- 20,000 a year, for the base of a stackable battery that may stand outdoors under a roof (IP55).
- Job: give the foam seal round the stacking connector a seat on the base, so that the lowest module closes on it.
- Datum: the connector's centre on the base's flat steel top; x across the connector, y along it, z up, in mm.
- The underside of the module's floor comes to rest at z = 7.7.
- The seal is a ring 45 x 117 outside and 8 wide. It is 6 thick when free and seals when squeezed by 25 to 40%.
- The connector's nose, 28 x 100 with corners R6, passes through an opening of 29.4 x 101.4, corners R6.7, in the base.
- Two M4 studs are set in the top at (0, ±65), flush with it and pointing down. Water must not get past them.
- Load: only the seal's pressure, about 60 N.

Between the base and the module's floor there are 7.7 mm, and a 6 mm seal would not even touch both. The platform fills part of that. At 3.42 mm thick it leaves 4.28 mm, so the foam is squeezed by 1.72 / 6 = 29%, inside the 25 to 40% at which it seals.

It is a flat plate of S235, blanked and pierced in one stroke, seam welded to the base and powder coated with it. Mild steel suits the weld, and the load of some 60 N asks nothing of it.

The window repeats the base's opening, 29.4 x 101.4 mm, so the nose keeps 0.7 mm of play. The outline is 56 x 146 mm with corners R8. Across the width this leaves a land of 13.3 mm for the 8 mm foam. Lengthwise it reaches 73 mm from the centre and so covers both studs at 65 mm, which the seam then closes off from water.

The model, in FreeCAD:

```python
"""Platform. Seam welded on; raises the base's seal so that the module's floor squeezes it"""

import FreeCAD as App
import Part
from FreeCAD import Vector

NOSE_W = 28
NOSE_L = 100
NOSE_R = 6
NOSE_PLAY = 0.7
FLANGE_W = 52
FLANGE_L = 146
PLATFORM_T = 3.42


def block(length, width, r, z0, z1):
    """A rounded block from z0 to z1."""
    box = Part.makeBox(length, width, z1 - z0, Vector(-length / 2, -width / 2, z0))
    upright = [e for e in box.Edges if e.BoundBox.ZLength > (z1 - z0) / 2]
    return box.makeFillet(r, upright)


def nose_window(play):
    """The opening in a sheet through which the socket's nose passes."""
    return block(NOSE_W + 2 * play, NOSE_L + 2 * play, NOSE_R + play, -10, 10)


part = block(FLANGE_W + 4, FLANGE_L, 8, 0, PLATFORM_T)
part = part.cut(nose_window(NOSE_PLAY))

result = part
Part.show(result)
```
